Rain must not run down a robot's turret along its cables. Four cables, of 10, 9, 6 and 5 mm, pass at x, y = (-6, -6), (-6, 6), (6, -6) and (6, 6) mm from the turret's axis. They arrive with plugs of up to 18 mm already fitted. The seal lies between a neck with a 50 mm bore and a round recess, 92 mm wide and 2.4 mm deep, and a flat table screwed down on it. Twelve screw wells, 10 mm wide, open in the recess's floor on a circle of 72 mm. The table's opening is a slot 32 mm wide, from x = -40 to 16 mm. All these parts turn together. Ten seals a year, for outdoor use.

The plugs are far larger than the holes, so each hole has a slit to the seal's edge and the cable is laid in sideways. The slits are bedded in sealant.

The holes are a tenth smaller than their cables, which stretch them and so seal. The table's slot reaches 40 mm from the axis; a disc of 88 mm still leaves 4 mm of clamped rubber there, and 3 mm outside the screw wells, which reach 41 mm. It fits the recess with 2 mm all round. Sheet of 3 mm in a recess of 2.4 mm is squeezed by a fifth.

EPDM stands up to weather. Laser cutting makes outline, holes and slits in one pass from flat sheet.

The model, in build123d:

```python
"""Harness seal. Keeps rain out of the turret's bore. Each cable is laid in through a slit, with its plug on, and stretches its hole by a tenth."""

from math import atan2, cos, degrees, dist, radians, sin, tan
from build123d import *

HARNESS_SEAL = (88, 3)
HARNESS = {10: (-6, -6), 9: (-6, 6), 6: (6, -6), 5: (6, 6)}  # diameter of each cable, and its place in the turret's bore


def polar(r, angle, about=(0, 0)):
    return about[0] + r * cos(radians(angle)), about[1] + r * sin(radians(angle))


def heading(a, b):
    return degrees(atan2(b[1] - a[1], b[0] - a[0]))


def section(*corners):
    """Half section of a turned piece; a corner is (diameter, z) or (diameter, z, chamfer)."""
    points, plain = [], [Vector(c[0] / 2, c[1]) for c in corners]
    for k, (corner, p) in enumerate(zip(corners, plain)):
        ends = (plain[k - 1], plain[(k + 1) % len(plain)])
        points += [p + (end - p).normalized() * corner[2] for end in ends] if len(corner) > 2 else [p]
    return Face(Wire.make_polygon([(p.X, 0, p.Y) for p in points]))


def outline(*corners):
    """A closed outline; a corner is (x, y) or (x, y, radius)."""
    ends, edges = [], []
    for before, c, after in zip(corners[-1:] + corners[:-1], corners, corners[1:] + corners[:1]):
        into, out, r = heading(before, c), heading(c, after), c[2] if len(c) > 2 else 0
        turn = (out - into + 180) % 360 - 180
        back, side = r * tan(radians(abs(turn) / 2)), 90 if turn > 0 else -90
        ends.append((polar(-back, into, c), polar(back, out, c)))
        if r:
            edges.append(Edge.make_three_point_arc(ends[-1][0], polar(r, into + turn / 2 - side, polar(r, into + side, ends[-1][0])), ends[-1][1]))
    edges += [Edge.make_line(a[1], b[0]) for a, b in zip(ends, ends[1:] + ends[:1]) if dist(a[1], b[0]) > 1e-6]
    return Face(Wire.combine(edges)[0])


def panel(x0, x1, y0, y1, r=0):
    return outline((x0, y0, r), (x1, y0, r), (x1, y1, r), (x0, y1, r))


def entry(spot, level, way):
    """Where a drill enters. way: "-Z", "+Y", ...; spot: the other two coordinates in the order x, y, z."""
    k = "XYZ".index(way[1])
    return Plane((*spot[:k], level, *spot[k:]), x_dir=(0, 1, 0) if k == 0 else (1, 0, 0), z_dir=[(i == k) * (-1 if way[0] == "+" else 1) for i in range(3)]).location


def lathe(*corners, mode=Mode.ADD):
    revolve(section(*corners), Axis.Z, mode=mode)


def slab(sketch, start, end, axis="Z", mode=Mode.ADD):
    """Extrudes a sketch between two levels of an axis; the sketch's x and y are the other two axes in order."""
    plane, way = {"X": (Plane.YZ, (1, 0, 0)), "Y": (Plane.XZ, (0, 1, 0)), "Z": (Plane.XY, (0, 0, 1))}[axis]
    extrude(sketch.moved(Pos(Vector(way) * start) * plane.location), amount=end - start, dir=way, mode=mode)


def pocket(sketch, start, end, axis="Z"):
    slab(sketch, start, end, axis, Mode.SUBTRACT)


def stepped(spots, level, way, *steps, mode=Mode.SUBTRACT):
    """Holes, or with Mode.ADD bosses, of one profile: steps are (diameter, depth)."""
    tool = Solid.revolve(section((0, -steps[0][1]), *((d, -z) for d, z in steps), (0, -steps[-1][1])), 360, Axis.Z)
    add([tool.moved(entry(spot, level, way)) for spot in spots], mode=mode)


def drill(spots, level, way, d, depth):
    stepped(spots, level, way, (d, 0), (d, depth))


with BuildPart() as seal:
    lathe((0, 0), (HARNESS_SEAL[0], 0), HARNESS_SEAL, (0, HARNESS_SEAL[1]))
    for d, (x, y) in HARNESS.items():
        drill([(x, y)], 0, "+Z", 0.9 * d, HARNESS_SEAL[1])
        pocket(panel(*sorted((x, 10 * x)), y - 0.1, y + 0.1), 0, HARNESS_SEAL[1])

result = seal.part
```
